This closes the top of a tracked robot's hull and carries its payload: 20 kg, with knocks of 3 g. It works outdoors in splash water. Build rate: 100 a year.

From the middle of its underside, x rearward and y to the right:

- The hull rim measures 446 × 229 and has 30 M5 threads round its edge, 43 apart along x out to ±215 and 42 apart along y out to ±105. Screw heads are 8.5 across.
- Payloads bolt on sideways with M4 at x -189.5, 0 and 189.5, 12 above the underside, at y ±114.5.
- A camera mast stands on six M2.5 studs, evenly spaced on a 64 circle round x -32, y 65, two of them at x -32, with a 6 mm hole in the middle.
- Three 12 mm sockets sit at x 105, y 38.5, 65 and 91.5.

The tracks run beyond y ±126. Payload bolts must not open a leak.

Separate payload rails would need screws through the deck, each one a possible leak. I fold the rails up from the lid's own sheet instead, 406 long and 18 high, so the payload bolts pass through metal that stands outside the seal. The folds also stiffen the long edges.

The sheet is 2.28 mm 5052 aluminium, laser-cut and bent. In a 3 g knock upward the payload pulls 589 N, or 98 N a bolt. The rail stands only 8.4 mm outside the screw line, so over one 43 mm screw pitch the sheet sees about 22 MPa.

The 20 mm at each end stays flat for the end screws, with relief slots 2.4 wide where the folds stop. The screw heads clear the bends by 0.7 mm. Their holes lie so near the bends that folding would pull them oval, so those beside the rails are drilled afterwards. Rail corners are rounded to 4 mm for hands.

The model, in CadQuery:

```python
"""Lid."""

import math

import cadquery as cq

CLEAR = {3: 3.4, 4: 4.5, 5: 5.5, 6: 6.6, 8: 9}  # ISO 273 medium holes
DECK_X, DECK_L, DECK_W = 219, 446, 229
PANEL_HOLE = 12.2
LID_T = 2.28
LID_PITCH, LID_GRID = (43, 42), (11, 6)
LID_SCREWS = [((i - (LID_GRID[0] - 1) / 2) * LID_PITCH[0], (j - (LID_GRID[1] - 1) / 2) * LID_PITCH[1])
              for i in range(LID_GRID[0]) for j in range(LID_GRID[1]) if i in (0, LID_GRID[0] - 1) or j in (0, LID_GRID[1] - 1)]
RAIL_L, RAIL_H, RAIL_CORNER = 406, 18, 4
RAIL_BOLT_PITCH, RAIL_BOLT_Z = 189.5, 12
RELIEF_W, RELIEF_PAST = 2.4, 1.2  # bend reliefs at the rails' ends
MAST_AT, MAST_CIRCLE, MAST_HOLE, MAST_STUD = (187, 65), 64, 6, 2.5  # flush-head clinch studs and a bung, from below
SOCKET_X, SOCKET_Y, SOCKET_PITCH = 324, 65, 26.5
SOCKET_YS = [SOCKET_Y + k * SOCKET_PITCH for k in (-1, 0, 1)]

MAST_STUDS = [(MAST_AT[0] + MAST_CIRCLE / 2 * math.cos(math.radians(a)), MAST_AT[1] + MAST_CIRCLE / 2 * math.sin(math.radians(a)))
              for a in range(30, 390, 60)]
LID_HOLES = [(x - DECK_X, y, d) for places, d in (([(SOCKET_X, y) for y in SOCKET_YS], PANEL_HOLE), ([MAST_AT], MAST_HOLE), (MAST_STUDS, MAST_STUD)) for x, y in places]


def lid_ends():
    """The flat ends of the lid, beyond the rails."""
    middle = cq.Workplane("XY").rect(RAIL_L, DECK_W).extrude(LID_T)
    reliefs = (
        cq.Workplane("XY")
        .rarray(RAIL_L + RELIEF_W, DECK_W, 2, 2)
        .slot2D(2 * (2 * LID_T + RELIEF_PAST + RELIEF_W / 2), RELIEF_W, 90)
        .extrude(LID_T)
    )
    return (
        cq.Workplane("XY")
        .rect(DECK_L, DECK_W)
        .extrude(LID_T)
        .edges("|Z")
        .fillet(1)
        .cut(middle)
        .cut(reliefs)
    )


# the folded sheet: outside less inside, with concentric bends
inside = (
    cq.Workplane("XY", origin=(0, 0, LID_T))
    .box(RAIL_L, DECK_W - 2 * LID_T, RAIL_H, centered=(True, True, False))
    .edges("|X and <Z")
    .fillet(LID_T)
)
lid = (
    cq.Workplane("XY")
    .box(RAIL_L, DECK_W, RAIL_H, centered=(True, True, False))
    .edges("|X and <Z")
    .fillet(2 * LID_T)
    .cut(inside)
    .edges("|Y and >Z")
    .fillet(RAIL_CORNER)
    .union(lid_ends())
)

lid = lid.cut(cq.Workplane("XY").pushPoints(LID_SCREWS).circle(CLEAR[5] / 2).extrude(LID_T))
for x, y, d in LID_HOLES:
    lid = lid.cut(cq.Workplane("XY").center(x, y).circle(d / 2).extrude(LID_T))

rail_bolts = (
    cq.Workplane("XZ")
    .pushPoints([(k * RAIL_BOLT_PITCH, RAIL_BOLT_Z) for k in (-1, 0, 1)])
    .circle(CLEAR[4] / 2)
    .extrude(DECK_W, both=True)
)

result = lid.cut(rail_bolts)
```
